Design the bare control board, outline and holes only, of a palm-sized quadcopter. It hangs on four soft grommets centred on a 26 mm square, each with a 3.3 mm neck 0.7 mm long between 4.8 mm flanges, and the grommets must be fitted by hand before the board is lowered between duct lips 29.4 mm apart in both directions. Under each lip, at the middle of the board's side, stands a rib of the frame; opposite ribs are 28.4 mm apart at the board's seated height.

From the board's centre, two-pin motor sockets sit at (10.4, 5) and (-10.4, -5) with pins along Y, and at (5, 10.4) and (-5, -10.4) with pins along X; a three-pin camera socket sits at (-3, 10.4), along X. All pins are 0.4 mm thick at 1.25 mm pitch. Two 22 AWG battery wires carrying up to 9 A join at (-12, 2.1) and (-12, 4.8), and a 0.5 mm aerial pin at (-7.8, 5.8). Crashes reach 40 g, and 20,000 boards are needed a year.

The duct lips and the ribs under them limit the body and the grommets set the corners. A 27.2 mm square passes between the lips with 1.1 mm to spare on each side, sits between the ribs with 0.6 mm, and leaves the most area for circuitry. The laminate is FR4, 0.8 mm thick, so the 0.7 mm necks nip it and it cannot rattle.

A closed hole would mean pulling a whole flange through it. Each corner is instead a C-shaped eye of 2.5 mm radius, open outward along the diagonal. The 3.3 mm neck squeezes through a 2.6 mm throat and snaps into a 3.3 mm seat. The throat flares at its mouth to guide the neck in, and 0.85 mm of laminate remains beside the seat. The eye's edge lies just outside the 4.8 mm flange, so the flange is supported except on the open side, where the eye is cut off 1.6 mm from its centre.

Socket pins get 0.5 mm holes, the aerial 0.6 mm and the battery wires 1.1 mm. The battery holes keep about 1 mm of laminate to the board's edge.

The part in FreeCAD (millimetres):

```python
"""Flight board."""

from math import sqrt
import FreeCAD as App
import Part
from FreeCAD import Vector

PATTERN = 26
POST_R = PATTERN / sqrt(2)
WAIST_D = 3.3
BOARD_W, BOARD_T = 27.2, 0.8
EAR_R, EAR_MOUTH, EAR_TIP = 2.5, 2.6, 1.6  # each corner is a C that the grommet's waist snaps into
WHIP_PAD = (-7.8, 5.8)
WHIP_HOLE = 0.6
MOTOR_SOCKETS = [(10.4, 5, 90), (5, 10.4, 180), (-10.4, -5, 270), (-5, -10.4, 0)]
CAMERA_SOCKET = (-3, 10.4, 0)
PICO_PITCH = 1.25
PICO_HOLE = 0.5
SUPPLY_PADS, SUPPLY_HOLE = [(-12, 2.1), (-12, 4.8)], 1.1

Z = Vector(0, 0, 1)


def mirrored(half):
    """A whole outline from its left half."""
    return [*half, *[(x, -y) for x, y in reversed(half)]]


def pin_row(ways, pitch=PICO_PITCH):
    return [((k - (ways - 1) / 2) * pitch, 0) for k in range(ways)]


def polar(shape):
    """Copies of a shape at the four posts, its x axis pointing outwards."""
    moved = shape.translated(Vector(POST_R, 0, 0))
    return [moved.rotated(Vector(0, 0, 0), Z, 45 + 90 * k) for k in range(4)]


def hole(x, y, diameter):
    return Part.makeCylinder(diameter / 2, BOARD_T + 2, Vector(x, y, -1))


board = Part.makeBox(BOARD_W, BOARD_W, BOARD_T, Vector(-BOARD_W / 2, -BOARD_W / 2, 0))
# an eye for each grommet
board = board.fuse(polar(Part.makeCylinder(EAR_R, BOARD_T))).removeSplitter()
corners = [
    e for e in board.Edges
    if e.BoundBox.ZLength > BOARD_T / 2
    and abs(max(abs(e.CenterOfMass.x), abs(e.CenterOfMass.y)) - BOARD_W / 2) < 0.01
]
board = board.makeFillet(0.6, corners)

# its mouth flares from a throat that is narrower than the waist
points = mirrored([(0, EAR_MOUTH / 2), (EAR_TIP - 0.3, EAR_MOUTH / 2), (EAR_TIP, EAR_MOUTH / 2 + 0.3), (EAR_TIP, EAR_R), (2 * EAR_R, EAR_R)])
profile = Part.makePolygon([Vector(x, y, -1) for x, y in points + points[:1]])
mouth = Part.Face(profile).extrude(Vector(0, 0, BOARD_T + 2))
waist = hole(0, 0, WAIST_D)
board = board.cut(polar(waist.fuse(mouth)))

holes = []
for ways, sockets in ((2, MOTOR_SOCKETS), (3, [CAMERA_SOCKET])):
    for x, y, turn in sockets:
        socket = App.Placement(Vector(x, y, 0), App.Rotation(Z, turn))
        for px, py in pin_row(ways):
            pin = socket.multVec(Vector(px, py, 0))
            holes.append(hole(pin.x, pin.y, PICO_HOLE))
for x, y in SUPPLY_PADS:
    holes.append(hole(x, y, SUPPLY_HOLE))
holes.append(hole(*WHIP_PAD, WHIP_HOLE))

result = board.cut(holes).removeSplitter()
Part.show(result)
```
